- Ends the closing of a grapple: one sits in the middle of each shell's lip, and the two meet face to face before the blades touch.
- Datum: a line down the lip's outer face; depth goes inward from that face.
- Blade seat: 25 thick, ending at 492 down, with a 45° bevel from depth 5 there to depth 25 at 472. The block is welded to this bevel.
- Blade: lies outside depth 0 and reaches 528 down; it must come off freely.
- Blade bolts: M20 heads on the seat's inner face at 444 down, 50 to each side of the middle; a socket must fit.
- Shut position: the lip lies 66.6° from upright, and the meeting plane is upright. It cuts depth 20 at 518 down.
- Load: 65 kN, square to the meeting plane, at every full grip.
- Made: 300 a year.

Two faces matter, the one on the seat and the one that meets the other block, and both are milled on a piece sawn from 30 plate.

The back is cut at 45° to fit the seat's bevel. The 65 kN then arrives within 22° of square to that bevel, so the seat carries it in compression and the weld mostly keeps the block in place.

The front is mitred to stand upright when the shells are shut. The faces meet flat over 110 x 32.7, at 18 MPa. As they hammer together in grit, the block is of wear steel 450 HB.

It lies from depth 5 to 35, so the blade slides off past it with 5 to spare. Where it rises above the seat it is cut off square at 472, 28 from the bolts' centres, which leaves room for a socket on the M20 heads.

The model, in CadQuery:

```python
"""Stop block. One end fits the seat's bevel, the other meets its twin when the shells are shut.

The origin is at 477 down and depth 20, in the middle of the block's width. X runs down the lip, Z outward to the blade's side.
"""

from math import atan2, cos, degrees, hypot, radians, sin, tan
import cadquery as cq


def polar(r, angle, centre=(0, 0)):
    return centre[0] + r * cos(radians(angle)), centre[1] + r * sin(radians(angle))


def swung(point, angle):
    """A point of the right shell after it has closed by that angle."""
    return polar(hypot(*point), degrees(atan2(point[1], point[0])) - angle)


PIVOT_X = 425
SWING = 69.6
PLAY = 0.1  # the mitred face is drawn this far short of the meeting plane
BACK_AT, BACK_R, BACK_LEAN = (240, -154), 300, 3
BACK_START = polar(BACK_R, BACK_LEAN, BACK_AT)  # lip sizes run from here down the straight back
SEAT_TO = 492
SEAT_T = 25
SEAT_BEVEL = 20
STOP_W, STOP_T = 110, 30
STOP_DEPTH = SEAT_T - SEAT_BEVEL + STOP_T / 2
STOP_FROM = SEAT_TO - STOP_T / 2
STOP_BACK = SEAT_BEVEL - STOP_T / 2  # cut off square over the edge of the seat's bevel: 28 from the blade bolts, for the socket
STOP_MITRE = SWING - BACK_LEAN  # its face stands upright when the shells are shut
STOP_TO = (PIVOT_X + swung(BACK_START, SWING)[0] - STOP_DEPTH * cos(radians(STOP_MITRE)) - PLAY) / sin(radians(STOP_MITRE))

h, length = STOP_T / 2, STOP_TO - STOP_FROM
lean = h / tan(radians(STOP_MITRE))
block = (
    cq.Workplane("XZ")
    .polyline([(-STOP_BACK, -h), (length - lean, -h), (length + lean, h), (h, h), (-STOP_BACK, -STOP_BACK)])
    .close()
    .extrude(STOP_W / 2, both=True)
)

result = block
```
